- One of a pair of side plates that join a foot pedal's lever to its pivot and to the roller that drives a pump.
- Datum: the pivot's centre, with the lever bar's direction as the base line.
- Pivot hub: 28 mm outside diameter; it passes through both plates.
- Lever: 25 mm square steel bar between the plates, starting 15 mm from the pivot.
- Roller: 24 mm diameter, 24 mm wide, between the plates on an 11.9 mm pin. The pin is 39 mm from the pivot, 103° below the bar's direction.
- Worst load: a person's 800 N on the pedal, 417 mm from the pivot, with the pump at its stop. This puts 8.6 kN on the roller, half on each plate.
- The pin must stay parallel to the pivot.
- Two per product, 3,000 a year.

Each plate is a bell crank: hub at the corner, roller pin on the short arm, lever bar on the long one. It is 8 mm S355, laser cut, because a flat profile gives the whole shape in one operation.

Each pin hole takes 4.3 kN, which is 4,300 / (12 x 8) = 45 MPa of bearing pressure. The short arm is about 42 mm wide just below the hub, and bending there stays under 50 MPa.

The long arm runs 70 mm from the pivot, so it overlaps the bar by 55 mm for welding. It narrows to 16 mm at its end, which leaves 4.5 mm of the bar's side above and below for the weld.

The hub's hole is 28.2 mm, an easy fit before welding. The 12 mm pin holes are cut 1 mm undersize and reamed in line once both plates are welded, so weld pull cannot tilt the pin.

CAD program (OpenSCAD, mm):

```openscad
// Lever cheek.

$fn = 96;

CHEEK_T = 8;
CHEEK_L = 70;
HUB_D = 28;
CRANK_R = 39;
CRANK_ANGLE = -103;
CRANK_HOLE = 12;

CRANK = CRANK_R * [cos(CRANK_ANGLE), sin(CRANK_ANGLE)];

points = [[-22, 25], [CRANK.x - 14, CRANK.y - 17], [CRANK.x + 14, CRANK.y - 10], [22, -16], [CHEEK_L, -8], [CHEEK_L, 8]];

// the large corner at the top left, then the three lower ones
radii = [22, 11, 11, 11, 0, 0];

eps = 0.01;

function unit(v) = v / norm(v);

// arc of radius r that rounds corner p between its neighbours a and b
function corner(a, p, b, r) =
    r == 0 ? [p] :
    let (
        u = unit(a - p),
        v = unit(b - p),
        half = acos(u * v) / 2,
        centre = p + unit(u + v) * r / sin(half),
        first = p + u * r / tan(half) - centre,
        start = atan2(first.y, first.x),
        sweep = -sign(cross(u, v)) * (180 - 2 * half),
        steps = ceil($fn * abs(sweep) / 360)
    )
    [for (i = [0 : steps])
        let (t = start + sweep * i / steps)
        centre + r * [cos(t), sin(t)]];

module rounded_polygon(points, radii) {
    n = len(points);
    polygon([
        for (i = [0 : n - 1])
            each corner(points[(i + n - 1) % n], points[i], points[(i + 1) % n], radii[i])
    ]);
}

module cheek() {
    difference() {
        linear_extrude(height = CHEEK_T, center = true)
            rounded_polygon(points, radii);

        cylinder(d = HUB_D + 0.2, h = CHEEK_T + 2 * eps, center = true);

        translate([CRANK.x, CRANK.y, 0])
            cylinder(d = CRANK_HOLE, h = CHEEK_T + 2 * eps, center = true);
    }
}

cheek();
```
